On a laser cutting robot, this part carries the motor-driven slide of the cutting head beside the flange. Datum: flange face x = 0, flange axis z = 0, in mm. Both neighbours offer faces in one plane.

- Flange block: face from x = 0 to 22, z ±55. M8 threads at (12, ±42), 6 mm dowels at (12, ±28).
- Slide: body from x = 56 to 176, z −130 to 232. M8 threads at x = 74 and 158, z = −100 and 200; 6 mm dowels at (116, −100) and (116, 200).
- Slide and head: up to 19 kg, centred about x = 110 and about 90 mm out from the mounting faces, in any attitude, doubled by acceleration.
- The slide must go back in line after removal.
- Its own mass counts against the robot's payload.
- Workshop air with metal dust.
- Yearly quantity: 300.

With both faces in one plane, a flat plate joins them: 8 mm aluminium 6061, laser-cut and anodised.

The critical line is the edge of the flange block, which backs only 110 mm of the plate's width. The load's centre lies 88 mm beyond that edge and 94 mm from the plate's mid-plane, so in the worst attitude 380 N has a lever of 129 mm, and bending is 49 N m / 1.17 cm³ = 42 MPa. The alloy yields at about 240 MPa in temper T6, so the thickness is there for stiffness.

The outline is narrow in height at the block and spreads to about 400 mm behind the slide, so all four slide screws are carried. Three 72 mm windows behind the slide, whose body stiffens the plate there, save 0.26 kg.

Dowels fix the position; six 9 mm holes give the M8 screws room. Each pair has one reamed 6 mm hole and one slot pointing at it. The slot holds the angle but lets the pair's spacing vary, so the slide returns in line without matched drilling. A laser can't hold the slot's 0.02 mm of play, and anodising would use it up, so the holes are reamed and the slots milled 6.02 mm wide after anodising.

CAD program (build123d, mm):

```python
"""Back plate, drawn flat: x is the brief's x, y is the brief's z, and the face at z = 0 lies against flange block and slide."""

import math
from collections import namedtuple
from build123d import *

POINT = 140
Cut = namedtuple("Cut", "kind name side level spots steps cored pitch frame point", defaults=(0, 0, Location(), POINT))
CLEAR = {2.5: 2.9, 3: 3.4, 4: 4.5, 5: 5.5, 6: 6.6, 8: 9, 10: 11, 12: 13.5, 16: 17.5}
DOWEL = (6, 16)
DOWEL_SLOT = (0.02, 2)  # play across and along the slot for the second dowel of a pair: it only clocks the piece, whatever the pair's distance


def grid(width, height, at=(0, 0)):
    return [(at[0] + i * width / 2, at[1] + j * height / 2) for i, j in ((-1, -1), (1, -1), (1, 1), (-1, 1))]


def both(*spots):
    return [(u, way * v) for u, v in spots for way in (1, -1)]


def pocket(name, side, level, at, width, height, radius, depth):
    return Cut("pocket", name, side, level, [at], ((width, height, radius, depth),))


def reamed(name, side, level, spots, diameter, depth):
    return Cut("ream", name, side, level, spots, ((diameter, depth), (diameter - 0.2, depth + 1)))


def hole_and_slot(side, level, pair, depth, diameter=DOWEL[0]):
    """A reamed hole for the first dowel of a pair, and for the second a slot that points at it."""
    width, length = (diameter + play for play in DOWEL_SLOT)
    upright = math.isclose(pair[0][0], pair[1][0], abs_tol=0.001)
    return [reamed("dowel", side, level, pair[:1], diameter, depth), pocket("dowel slot", side, level, pair[1], *((width, length) if upright else (length, width)), width / 2, depth)]


TOOL_SCREWS = [(12, z) for z in (-42, 42)]
TOOL_DOWELS = both((12, 28))
SLIDE_DOWELS = [(116, -100), (116, 200)]
BACK_THICK = 8
BACK_PLATE = [(1, -136, 10), (226, -150, 14), (222, -40, 30), (200, 165, 20), (170, 250, 14), (56, 240, 14), (52, 62, 30), (1, 56, 14)]
BACK_WINDOWS = [(128, z) for z in (-44, 44, 132)], 72
SLIDE_SCREWS = grid(84, 300, (116, 50))
BACK_PLATE_CUTS = [cut for pair in (TOOL_DOWELS, SLIDE_DOWELS) for cut in hole_and_slot("+Z", BACK_THICK, pair, BACK_THICK + 0.5)]


def seat(side, level, u=0, v=0):
    """A place on the face that looks toward side, with z pointing out of it."""
    k, point, normal = "XYZ".index(side[1]), [u, v], [0, 0, 0]
    point.insert(k, level)
    normal[k] = int(side[0] + "1")
    return Plane(point, x_dir=(0, 1, 0) if k == 0 else (1, 0, 0), z_dir=normal).location


def seats(side, level, spots):
    return [seat(side, level, *spot) for spot in spots]


def mouths(cut):
    return [cut.frame * place for place in seats(cut.side, cut.level, cut.spots)]


def across(axis, level):
    """The sketch plane square to an axis, with the other two axes as u and v."""
    return {"X": Plane.YZ.offset(level), "Y": Plane.XZ.offset(-level), "Z": Plane.XY.offset(level)}[axis]


def rounded(corners):
    """A face within (u, v, rounding): each corner is an arc that starts so far before it."""
    points, edges, ends = [Vector(u, v) for u, v, _ in corners], [], []
    for a, b, c, (_, _, length) in zip(points[-1:] + points, points, points[1:] + points[:1], corners):
        ends.append((b + (a - b).normalized() * length, b - a, b + (c - b).normalized() * length))
    for (start, way, end), (following, _, _) in zip(ends, ends[1:] + ends[:1]):
        edges += [Edge.make_tangent_arc(start, way, end)] if (end - start).length else []
        edges.append(Edge.make_line(end, following))
    return Face(Wire(edges))


def oblong(width, height, radius, at=(0, 0)):
    with BuildSketch() as sketch:
        with Locations(at):
            if not radius:
                Rectangle(width, height)
            elif width == height == 2 * radius:
                Circle(radius)
            elif 2 * radius == min(width, height):
                SlotOverall(max(width, height), 2 * radius, rotation=90 * (height > width))
            else:
                RectangleRounded(width, height, radius)
    return sketch.face()


def prism(face, axis, start, end, taper=0, edge=0, mode=Mode.ADD):
    """Extrudes a face along an axis, with draft, and rounds the edge of its far end."""
    face, way = across(axis, start) * face, seat("+" + axis, end - start).position
    with BuildPart() as block:
        extrude(face if face.normal_at().dot(way) > 0 else -face, way.length, taper=taper)
        if edge:
            fillet(block.faces().sort_by(Axis((0, 0, 0), way))[-1].edges(), edge)
    add(block.part, mode=mode)


def turn(points, places=(Location(),), mode=Mode.ADD):
    """Revolves a half section about z at each place."""
    round_body = revolve(Face(Wire.make_polygon([(radius, 0, z) for radius, z in points])), Axis.Z, mode=Mode.PRIVATE)
    with Locations(*places):
        add(round_body, mode=mode)


def machine(cuts):
    """Cuts the faces, pockets, bores and holes of a table."""
    for cut in cuts:
        if cut.kind in ("face", "pocket"):
            *size, depth = cut.steps[0]
            prism(oblong(*size, cut.spots[0]), cut.side[1], cut.level, cut.level - int(cut.side[0] + "1") * depth, mode=Mode.SUBTRACT)
            continue
        points, top = [(0, 0)], 0
        for diameter, depth, *lead in cut.steps:
            radius = diameter / 2
            points += [(radius + lead[0], -top), (radius, -top - lead[0])] if lead else [(radius, -top)]
            points.append((radius, -depth))
            top = depth
        point = 0 if cut.kind in ("bore", "plunge") or diameter > 25 else radius / math.tan(math.radians(cut.point / 2))
        turn(points + [(0, -top - point)], mouths(cut), Mode.SUBTRACT)


cuts = BACK_PLATE_CUTS
outline = rounded(BACK_PLATE)
thick = BACK_THICK
holes = [(TOOL_SCREWS + SLIDE_SCREWS, CLEAR[8]), BACK_WINDOWS]
cuts = cuts

with BuildPart() as piece:
    with BuildSketch():
        add(outline)
        for spots, diameter in holes:
            with Locations(*spots):
                Circle(diameter / 2, mode=Mode.SUBTRACT)
    extrude(amount=thick)
    machine(cuts)

result = piece.part
```
